The steel skirt round the nose of a driverless truck weighs about 11 kg with its scanners, gets kicked, and comes off for service. Behind its flat front it needs a fixing on each side, standing on the steel base plate, whose top is 50 mm above the floor. The skirt is 5 mm thick and its inner face is the datum plane. Two M8 x 16 screws come through it on each side, 157 mm from the truck's centre line, at 78 and 170 mm above the floor. The skirt ends at 234 mm. A drive unit that reaches 119 mm to the side is drawn out forwards between the two fixings, and a frame web starts 185 mm from the centre line. Yearly need: 800.

Both screws lie in one plane, so a plain upright strip does the job. It is laser-cut from 10 mm S355, which welds directly to the base plate. The post is 45 mm wide and 150 mm tall and stands flat against the skirt's inner face.

Its inner edge is 140 mm from the centre line, which leaves the drive unit 21 mm of room on its way out. Its outer edge meets the web at 185. The top, at 200 mm above the floor, is 30 mm over the upper screw and hidden behind the skirt.

Ten millimetres of thickness gives eight turns of M8 thread. The 16 mm screw passes 5 mm of skirt and fills the whole thread. The laser leaves the holes out: they are drilled 6.8 mm and tapped in a jig after welding, so that weld distortion doesn't shift them against the skirt. The same piece, turned round, serves the other side.

The model, in build123d:

```python
"""Skirt post, the one on the +x side.

x runs from the truck's centre line and z up from the floor. y = 0 is the middle of the post's thickness, so the skirt's inner face lies at y = -5.
The values and the screw table are those of the whole truck; this part takes only the skirt screws from the table."""

import math
from build123d import *

UP = (0, 0, 1)
LEFT = (-1, 0, 0)
RIGHT = (1, 0, 0)
FRONT = (0, -1, 0)
REAR = (0, 1, 0)
SIDES = (-1, 1)
BODY_X = 403
BODY_FRONT = -485
CREASE_X = 187
FACET = 10
CORNER_R = 100
SKIRT_T = 5
PANEL_T = 3
SEAM = 2
SKIRT_OUT = SKIRT_T - PANEL_T
SHELL_WALL = 3
BAND_BACK = 44  # the band under the deck stands back from the nose
DECK_TOP = 1354
GRILLE_Y = -281
GRILLE_Z = 1088
GRILLE_SCREWS = 50
INLET_X = -138
INLET_Z = 615
INLET_FAN = (120, 25)
INLET_SCREWS = 105
CHARGE_Y, CHARGE_Z, CHARGE_BLOCK = -256, 490, (166, 110, 15)
BAR_T = 8
BAR_PITCH = 52
BAR_SCREW_PITCH = 45
PILLAR = 45
LUG_T = 3
APRON_T = 6
SCANNER_OUT = 136
SCANNER_W = 60
ROOF_Z = 200
ROOF_T = 6
BRACKET_T = 4
POST_D = 60
POST_Y = -259
POST_FRONT = POST_Y - POST_D / 2
CONSOLE_REAR = POST_FRONT - 1  # the console's trimmed edge stays clear of the tower's post, which the POST values describe
CONSOLE_FOOT = DECK_TOP + SEAM
CONSOLE_DEEP = 98
CONSOLE_TILT = 4
SCREEN_UP = 211
BUTTON_PITCH = 59
BOSS_X = (1.5 * BUTTON_PITCH, 151)
BOSS_Z = (1412, 1655)
HEAD_FOOT = 1835
HEAD_FLOOR, HEAD_FLOOR_T = HEAD_FOOT + 2, 4
HEAD_BLOCK_X = 168
HEAD_BLOCK_Y = (-405, -253)
CAMERA_Y, CAMERA_PLATE = -378, (120, 70, 12)
SPOT_Y = -402
SPOT_Z = 1810
SPOT_W = 24
SPOT_LUG_T = 4
BASE_Z = 25
BASE_T = 25
BASE_TOP = BASE_Z + BASE_T
WALL_REAR, WALL_T = -230, 20  # the bulkhead
WALL_Y = WALL_REAR - WALL_T
WEB_X = 185
LEDGE_Z = 295
LEDGE_T = 25
CROWN_Z, FOOT_T, FOOT_X = 1286, 12, 100  # top plate, and the tower's foot on it
CROWN_TOP = CROWN_Z + WALL_T
SHELF_Z, SHELF_T = 686, 15
CASTOR_X = 293
CASTOR_Y = -338
CASTOR_H = 130
CASTOR_HOLES = (80, 60)
LID_T = 5
FORK_X = 255
FORK_TOP = 86
FORK_H = 60
FORK_LOW = FORK_TOP - FORK_H
LEG_W = 118
LEG_T = 50
LEG_SLOT = 92
BOGIE_Y = 550
BOGIE_Z = FORK_LOW + LEG_T / 2
BOGIE_PIN = 22
LIFT = 1600
STROKE = (LIFT - FORK_TOP) / 2
CHANNEL_D = 100
OUTER_Y = WALL_REAR + CHANNEL_D / 2
EYE_X = 387
EYE_T = 12
EYE_SCREW_Z = (1200, 1240)
EYE_Y = OUTER_Y + (CHANNEL_D + EYE_T) / 2
CARRIAGE_T = 15
CHEEK_X = 290
CHEEK_T = 20
HOOD_Y = (-16, -82)
HOOD_T = 4
PALLET_EYE_Z = 115
RAM_Y, BRIDGE_TOP, BRIDGE_SHOULDER = -140, 295, 120
ROD_D = 40
BASE_H = 45
BASE_SPIGOT = 8
PISTON_H = 50
BARREL_Z = BRIDGE_TOP + BASE_H
PISTON_Z = BARREL_Z + BASE_SPIGOT
GLAND_Z = PISTON_Z + PISTON_H + STROKE
NECK_Z = GLAND_Z + 5
ROD_TOP = 1270
BEAM_X = 130
BEAM_Z = NECK_Z + 5
BEAM_T = 50
SHEAVE_Z = 1297
WIRE_X = -150
DRIVE_Y = -330
WHEEL_D = 230
PLATE_Z = LEDGE_Z + LEDGE_T
PLATE_T = 20
PLATE_TOP = PLATE_Z + PLATE_T
SLEW_D = 210
SLEW_W = 25
SLEW_INNER_PCD = 112
SLEW_OUTER_PCD = 187
SLEW_SEAT = (SLEW_D + 0.05, 2)  # the recess that centres the bearing on motor and pinions
SLEW_Z = PLATE_Z + SLEW_SEAT[1] - SLEW_W
MODULE = 2.5
RING_TEETH = 100
PINION_TEETH = 20
RING_HUB = 25
RING_Z = SLEW_Z - RING_HUB
PINION_X, PINION_Z = MODULE * (RING_TEETH + PINION_TEETH) / 2, RING_Z - 2
MOTOR_H = 210
BRAKE_H = 48.4
BRAKE_PCD = 112
BRAKE_Z = PLATE_TOP + MOTOR_H
BATTERY, BATTERY_X = (520, 185, 310), -60
BATTERY_Z = SHELF_Z + SHELF_T
PACK_X = 302
PACK_Z = 600
TRAY_Z, TRAY, TRAY_OFF = 1150, (700, 250, 6), 15
TRAY_Y = WALL_Y - TRAY_OFF - TRAY[2]
BOARD, BOARD_HOLES, BOARD_X, BOARD_Z, BOARD_OFF = (140, 100, 2), (128, 88), -50, 1090, 10
CLAMP_Y = -178
CLAMP_Z = 480


def tan(degrees):
    return math.tan(math.radians(degrees))


def seat(x, y, z, way=UP):
    """A place on a face, with z pointing out of it."""
    way = Vector(way).normalized()
    side = Vector(REAR if abs(way.X) > 0.9 else RIGHT)
    return Location(Plane((x, y, z), side - way * way.dot(side), way))


def grid(place, dx, dy, z=0):
    return [place * Pos(x, y, z) for x in sorted({-dx / 2, dx / 2}) for y in sorted({-dy / 2, dy / 2})]


def circle(place, d, count, start=0, step=None):
    return [place * Rot(0, 0, start + k * (step or 360 / count)) * Pos(d / 2, 0, 0) for k in range(count)]


def within(place, seats):
    """Seats in the coordinates of the piece that stands at place."""
    return [place.inverse() * s for s in seats]


def sunk(seats, depth):
    return [s * Pos(0, 0, -depth) for s in seats]


def console_face(inset=0):
    return Plane((0, CONSOLE_REAR - CONSOLE_DEEP, CONSOLE_FOOT), RIGHT, (0, -1, tan(CONSOLE_TILT))).offset(-inset)


FLIP = Rot(180, 0, 0)
DRIVE = Pos(0, DRIVE_Y, 0)
AXLE = seat(0, DRIVE_Y, WHEEL_D / 2, RIGHT)
MOTOR, BRAKE = DRIVE * Pos(0, 0, PLATE_TOP), DRIVE * Pos(0, 0, BRAKE_Z)
STEERER, ANGLE_ENCODER = (DRIVE * Pos(s * PINION_X, 0, PLATE_TOP) for s in SIDES)
LID = DRIVE * Pos(0, 0, PLATE_Z - TRAY_OFF)
LID_SEATS = grid(LID * Pos(0, 65) * FLIP, 230, 0)
MESH = Rot(0, 0, 180 / PINION_TEETH)
PINIONS = [DRIVE * Pos(s * PINION_X, 0, PINION_Z) * MESH for s in SIDES]
FORKS = [Pos(s * FORK_X, 0, 0) for s in SIDES]
CASTORS = [Pos(s * CASTOR_X, CASTOR_Y, CASTOR_H) for s in SIDES]
CORNER_X = BODY_X - CORNER_R
CORNER_Y = BODY_FRONT + (BODY_X - CREASE_X) * tan(FACET) + CORNER_R * tan(45 - FACET / 2)
CORNERS = [Pos(s * CORNER_X, CORNER_Y, 0) * Rot(0, 0, s * (45 + FACET / 2)) for s in SIDES]  # -y points out of the corner
SCANNERS = [c * Pos(0, -SCANNER_OUT, 0) for c in CORNERS]
COVER_SEATS = [seat(s * 245, BODY_FRONT + BAND_BACK + (245 - CREASE_X) * tan(FACET), 1263, (s * tan(FACET), -1, 0)) for s in SIDES]
WING_SEATS = [seat(s * (BODY_X + 0.57), -290, 1270, (s, 0, 0)) for s in SIDES]
DECK_SEATS = [seat(s * x, y, DECK_TOP) for s in SIDES for x, y in ((290, -266), (235, -355))]
GRILLES = [seat(s * BODY_X, GRILLE_Y, GRILLE_Z, (s, 0, 0)) for s in SIDES]
CHARGER = seat(-BODY_X, CHARGE_Y, CHARGE_Z, LEFT)
BARS = grid(CHARGER, 0, BAR_PITCH, CHARGE_BLOCK[2])
PILLARS = [b * Pos(-BAR_SCREW_PITCH / 2, 0) for b in BARS]
LUGS = [p * FLIP for p in sunk(PILLARS, PILLAR)]
INLET = seat(INLET_X, WALL_Y, INLET_Z, FRONT)
SCREEN = console_face().location * Pos(0, SCREEN_UP, 0)
CONSOLE_BOSSES = [seat(s * x, POST_FRONT - PANEL_T, z, FRONT) for x, z in zip(BOSS_X, BOSS_Z) for s in SIDES]
HEAD_BOSSES = [Pos(s * HEAD_BLOCK_X, y, HEAD_FLOOR + HEAD_FLOOR_T) * Rot(0, 0, 90 - 90 * s) for s in SIDES for y in HEAD_BLOCK_Y]
CAMERA_BED = Pos(0, CAMERA_Y, HEAD_FLOOR + HEAD_FLOOR_T)
CAMERA = CAMERA_BED * Pos(0, 0, CAMERA_PLATE[2])
SPOT = Pos(0, SPOT_Y, SPOT_Z)
TRAY_SEATS = grid(seat(0, TRAY_Y, TRAY_Z, FRONT), TRAY[0] - 24, TRAY[1] - 24)
BOARD_PLACE = seat(BOARD_X, TRAY_Y - BOARD_OFF, BOARD_Z, FRONT)
HEIGHT_ENCODER = Pos(WIRE_X, RAM_Y, BRIDGE_SHOULDER)
CLAMPS = [seat(BEAM_X, CLAMP_Y, BEAM_Z, RIGHT), seat(CHEEK_X - CHEEK_T, CLAMP_Y, CLAMP_Z, LEFT) * Rot(0, 0, 180)]
EAR, EAR_T, WASHER_T = 14, 4, 1.6
UNITS = {  # bought boxes with two ears: place, width, height, depth, screw size, sockets on the face
    "Traction controller": (seat(-280, WALL_Y, 550, FRONT), 130, 180, 70, 6, 7),
    "Main contactor": (seat(342, WALL_Y, 975, FRONT), 40, 56, 70, 4, 2),
    "Pump contactor": (seat(342, WALL_Y, 912, FRONT), 40, 56, 70, 4, 2),
    "Fuse holder": (seat(262, WALL_Y, 955, FRONT), 40, 90, 40, 4, 2),
    "Computer": (seat(-225, TRAY_Y, 1190, FRONT), 180, 130, 70, 4, 7),
    "Converter": (seat(-225, TRAY_Y, 1070, FRONT), 150, 70, 40, 4, 6),
    "Safety controller": (seat(232, TRAY_Y, 1205, FRONT), 171, 90, 50, 4, 18),
    "Steering controller": (seat(250, TRAY_Y, 1095, FRONT), 130, 90, 45, 4, 8),
    "Branch fuse holder": (seat(95, TRAY_Y, 1134, FRONT), 100, 44, 30, 4, 5),
    "Radio": (seat(100, TRAY_Y, 1070, FRONT), 100, 70, 30, 4, 3),
    "Carriage node": (seat(190, HOOD_Y[0] - HOOD_T, 620, FRONT), 130, 60, 20, 4, 4),
    "Pallet sensor": (seat(0, -CARRIAGE_T, PALLET_EYE_Z, FRONT), 100, 60, 40, 4, 0),
}


def ear_seats(*names):
    return [s for place, w, h, *_ in map(UNITS.get, names) for s in grid(place, w + EAR, h - 20 if h > 70 else 0, EAR_T)]


ON_WALL = ["Main contactor", "Pump contactor", "Fuse holder"]
ON_TRAY = ["Computer", "Converter", "Safety controller", "Steering controller", "Branch fuse holder", "Radio"]
CAP, BUTTON, SUNK, GRUB, HEX = "ISO4762", "ISO7380", "ISO10642", "ISO4026", "ISO4017"
SCREWS = {  # standard, size, length, seats
    "Castor screw": (CAP, 8, 16, [s for c in CASTORS for s in grid(c * FLIP, *CASTOR_HOLES, 6)]),
    "Bogie set screw": (GRUB, 6, 12, [f * seat((LEG_W + LEG_SLOT) / 4, BOGIE_Y, BOGIE_Z + BOGIE_PIN / 2 + 12) for f in FORKS]),
    "Drive plate screw": (CAP, 12, 40, [MOTOR * Pos(s * 226, y, 0) for s in SIDES for y in (-55, 0, 55)]),
    "Slewing screw": (CAP, 8, 30, circle(DRIVE * Pos(0, 0, SLEW_Z + 8.6) * FLIP, SLEW_OUTER_PCD, 12, 15)),
    "Guard screw": (BUTTON, 6, 12, sunk(LID_SEATS, -LID_T)),
    "Ring gear screw": (CAP, 8, 30, circle(DRIVE * Pos(0, 0, RING_Z + 10) * FLIP, SLEW_INNER_PCD, 12)),
    "Gearbox screw": (CAP, 10, 30, circle(DRIVE * Pos(0, 0, RING_Z - 12) * FLIP, 214, 6, 70, 44)),
    "Wheel screw": (CAP, 10, 30, circle(AXLE * Pos(0, 0, 6) * FLIP, 76, 5)),
    "Motor screw": (CAP, 8, 25, circle(MOTOR * Pos(0, 0, 12), 182, 6)),
    "Brake screw": (CAP, 6, 60, circle(BRAKE * Pos(0, 0, BRAKE_H), BRAKE_PCD, 3, 90)),
    "Motor encoder screw": (CAP, 4, 10, grid(BRAKE, 72, 0, BRAKE_H + 3)),
    "Flange screw": (CAP, 6, 25, [s for unit in (STEERER, ANGLE_ENCODER) for s in grid(unit, 70, 84, 10)]),
    "Pinion screw": (CAP, 6, 16, [p * Pos(0, 0, -2) * FLIP for p in PINIONS]),
    "Anchor beam screw": (CAP, 12, 40, [seat(x, WALL_Y, BEAM_Z + BEAM_T / 2, FRONT) for x in (-105, -48, -16, 16, 48, 105)]),
    "Crosshead set screw": (GRUB, 8, 10, [seat(0, RAM_Y + ROD_D / 2 + 10, ROD_TOP - 8, REAR), seat(0, RAM_Y + 22.5, SHEAVE_Z, REAR)]),
    "Height encoder screw": (CAP, 4, 10, grid(HEIGHT_ENCODER, 72, 0, EAR_T)),
    "Power pack screw": (CAP, 8, 20, grid(seat(PACK_X - 12, WALL_Y - 8, PACK_Z + 32, FRONT), 156, 44)),
    "Battery screw": (CAP, 8, 20, grid(seat(BATTERY_X, WALL_Y - EAR_T, BATTERY_Z + 110, FRONT), BATTERY[0] + 30, 140)),
    "Controller screw": (CAP, 6, 16, ear_seats("Traction controller")),
    "Contactor screw": (CAP, 4, 10, ear_seats(*ON_WALL)),
    "Unit screw": (CAP, 4, 10, ear_seats(*ON_TRAY)),
    "Node screw": (CAP, 4, 8, ear_seats("Carriage node")),
    "Pallet sensor screw": (CAP, 4, 10, ear_seats("Pallet sensor")),
    "Clamp screw": (CAP, 4, 12, [s for c in CLAMPS for s in grid(c * Pos(0, 35), 17, 0, EAR_T)]),
    "Inlet fan screw": (CAP, 4, 35, grid(INLET, INLET_SCREWS, INLET_SCREWS, INLET_FAN[1])),
    "Eye screw": (CAP, 8, 20, [seat(s * EYE_X, EYE_Y + EYE_T / 2, z, REAR) for s in SIDES for z in EYE_SCREW_Z]),
    "Tray screw": (BUTTON, 6, 12, TRAY_SEATS),
    "Board screw": (CAP, 3, 6, grid(BOARD_PLACE, *BOARD_HOLES, BOARD[2])),
    "Tower screw": (CAP, 10, 30, grid(Pos(0, -290, CROWN_TOP + FOOT_T), 2 * FOOT_X - 36, 48)),
    "Console screw": (BUTTON, 4, 10, [b * FLIP for b in sunk(CONSOLE_BOSSES, PANEL_T)]),
    "Screen screw": (BUTTON, 4, 10, grid(SCREEN * FLIP, 276, 130, SHELL_WALL)),
    "Head screw": (BUTTON, 4, 10, [b * FLIP for b in sunk(HEAD_BOSSES, HEAD_FLOOR_T)]),
    "Camera plate screw": (CAP, 4, 16, grid(CAMERA, 104, 50)),
    "Camera screw": (CAP, 4, 10, grid(CAMERA, 72, 0, EAR_T)),
    "Spot screw": (BUTTON, 6, 12, [SPOT * seat(s * (SPOT_W / 2 + SPOT_LUG_T), 0, 0, (s, 0, 0)) for s in SIDES]),
    "Skirt screw": (BUTTON, 8, 16, [seat(s * 157, BODY_FRONT - SKIRT_OUT, z, FRONT) for s in SIDES for z in (78, 170)]
                    + [seat(s * (BODY_X + SKIRT_OUT), OUTER_Y, z, (s, 0, 0)) for s in SIDES for z in (98, 201)]),
    "Roof screw": (BUTTON, 4, 10, [s for place in SCANNERS for s in grid(place, 0, 30, ROOF_Z + ROOF_T)]),
    "Scanner screw": (BUTTON, 4, 10, [place * seat(s * (SCANNER_W / 2 + BRACKET_T), y, 158, (s, 0, 0)) for place in SCANNERS for s in SIDES for y in (-15, 15)]),
    "Bumper screw": (BUTTON, 8, 20, [seat(s * x, y, BASE_TOP + APRON_T) for s in SIDES for x, y in ((210, -497), (419, -350), (419, -255))]),
    "Panel screw": (BUTTON, 6, 12, [seat(s * BODY_X, -305, z, (s, 0, 0)) for s in SIDES for z in (275, 665, 1150)]),
    "Grille screw": (BUTTON, 4, 10, [s for g in GRILLES for s in grid(g, GRILLE_SCREWS, GRILLE_SCREWS)]),
    "Charge block screw": (CAP, 4, 16, grid(CHARGER, 104, 0, 7)),
    "Contact screw": (SUNK, 6, 20, [b * Pos(x, 0, BAR_T) for b in BARS for x in (-BAR_SCREW_PITCH, 0, BAR_SCREW_PITCH)]),
    "Terminal screw": (HEX, 8, 16, sunk(LUGS, -LUG_T - 2)),
    "Cover screw": (BUTTON, 6, 12, sunk(COVER_SEATS + WING_SEATS, -WASHER_T)),
    "Deck screw": (BUTTON, 6, 12, sunk(DECK_SEATS, -WASHER_T)),
}


def holes(places, d, depth):
    with Locations(*places):
        Hole(d / 2, depth)


def tapped(name, depth=None, place=Pos()):
    """Threads for those screws; right through a plate unless a depth under the head is given."""
    _, d, length, places = SCREWS[name]
    holes(within(place, places), d, depth or length + 12)


def block(x, y, z, mode=Mode.ADD):
    with Locations((x[0], y[0], z[0])):
        Box(x[1] - x[0], y[1] - y[0], z[1] - z[0], align=Align.MIN, mode=mode)


def span(width):
    return -width / 2, width / 2


with BuildPart() as post:
    block((WEB_X - 45, WEB_X), span(10), (BASE_TOP, 200))
    tapped("Skirt screw", place=Pos(0, BODY_FRONT + PANEL_T + 5, 0))

result = post.part
```
